The upper end of a gripper's air cylinder is closed by a guide through which the piston rod slides. Datum: the guide's face in the cylinder, z outward. 20,000 a year.
- Housing: 20 mm bore up to z = 2.9, then a lead-in to 20.6 mm at z = 3.9, and from there a 45° shoulder out to a 21.025 mm seat. A circlip bears on the guide at z = 10.5.
- Rod: 7.955 mm.
- It carries a bronze bush 8 x 14 x 6 mm, sold 0.03 oversize outside; a lip seal 8 x 12 x 2.8 mm, lips toward the cylinder; and an O-ring 18 x 1.2 mm against the 20 mm bore.
- The piston's soft stop strikes the bush's end at z = 0 with 220 N.
- Proof pressure 1.05 MPa pushes the guide out with up to 330 N.

Bush, seal and spigot must share one axis, so I turn them in one chucking from 6061-T6, face the back and anodise it.

The bush seat, 14 mm across and 6 deep, opens toward the cylinder. Each blow of the piston then drives the bush onto its shoulder, never out. Behind it lies the seal's pocket, 12 mm across and 3.4 long, with a 0.5 mm lead-in. It is open until the bush closes it, so the seal goes in flat without being folded into a groove. A lip 1.1 mm thick with an 8.4 mm hole backs the seal; at proof pressure it holds 66 N.

Outside, a 19.9 mm spigot carries the O-ring in a groove with an 18 mm root, which squeezes the cord by 0.2 mm and leaves 2 mm over the bush seat. The flange, 20.95 mm across, runs from z = 4 to the circlip, so 0.1 mm of end play lets the clip seat.

CAD program (OpenSCAD, mm):

```openscad
// Rod guide.

$fn = 96;

EDGE = 0.3;  // broken edges, countersinks and lead-ins
FINE_EDGE = 0.2;
HARD_COAT = 0.025;
// the guide is the cylinder's cover: it seals in the bore, and its flange lies in a seat of 21 nominal
BORE_D = 20;
LOCATING_D = 21;
SEAT_D = LOCATING_D + 2 * HARD_COAT;  // in the middle of H9 after anodising
GUIDE_FLANGE_T = 6.5;
RELIEF_D = 20.6;
SHOULDER = (SEAT_D - RELIEF_D) / 2;  // at 45 degrees; it stops a cover's flange
GUIDE_H = 10.5;
COVER_PLAY = 0.1;  // on flange and spigot, before anodising
COVER_SEAL = [18, 1.2];
COVER_SEAL_W = 1.5;
GUIDE_SEAL_Z = 0.8;
GUIDE_BUSH_D = 14;
GUIDE_BUSH_L = 6;
GUIDE_BORE = 8.4;
ROD_SEAL_D = 12;
// an open pocket, which the bush closes
ROD_SEAL_W = 3.4;
ROD_SEAL_MOUTH_D = 12.5;
ROD_SEAL_LEAD = 0.5;
ROD_SEAL_TOP = GUIDE_BUSH_L + ROD_SEAL_W;

// The section of a ring groove that starts at z.
module groove(root_d, mouth_d, z, width) {
    translate([root_d / 2, z])
        square([(mouth_d - root_d) / 2, width]);
}

// Spigot and flange, from the face in the cylinder to the face on the circlip.
function guide_outline() =
    let (spigot = (BORE_D - COVER_PLAY) / 2,
         flange = (SEAT_D - COVER_PLAY) / 2,
         step = GUIDE_H - GUIDE_FLANGE_T)
    [
        [spigot - EDGE, 0],
        [spigot, EDGE],
        [spigot, step],
        [flange - SHOULDER, step],
        [flange, step + SHOULDER],
        [flange, GUIDE_H - FINE_EDGE],
        [flange - FINE_EDGE, GUIDE_H]
    ];

// Lip that backs the seal, seal pocket and bush seat, down to the cylinder's side.
function guide_bore() =
    let (seat = GUIDE_BUSH_D / 2,
         pocket = ROD_SEAL_D / 2,
         lip = GUIDE_BORE / 2)
    [
        [lip + EDGE, GUIDE_H],
        [lip, GUIDE_H - EDGE],
        [lip, ROD_SEAL_TOP],
        [pocket, ROD_SEAL_TOP],
        [pocket, GUIDE_BUSH_L + ROD_SEAL_LEAD],
        [ROD_SEAL_MOUTH_D / 2, GUIDE_BUSH_L],
        [seat, GUIDE_BUSH_L],
        [seat, EDGE],
        [seat + EDGE, 0]
    ];

rotate_extrude()
    difference() {
        polygon(concat(guide_outline(), guide_bore()));
        groove(COVER_SEAL[0], BORE_D, GUIDE_SEAL_Z, COVER_SEAL_W);
    }
```
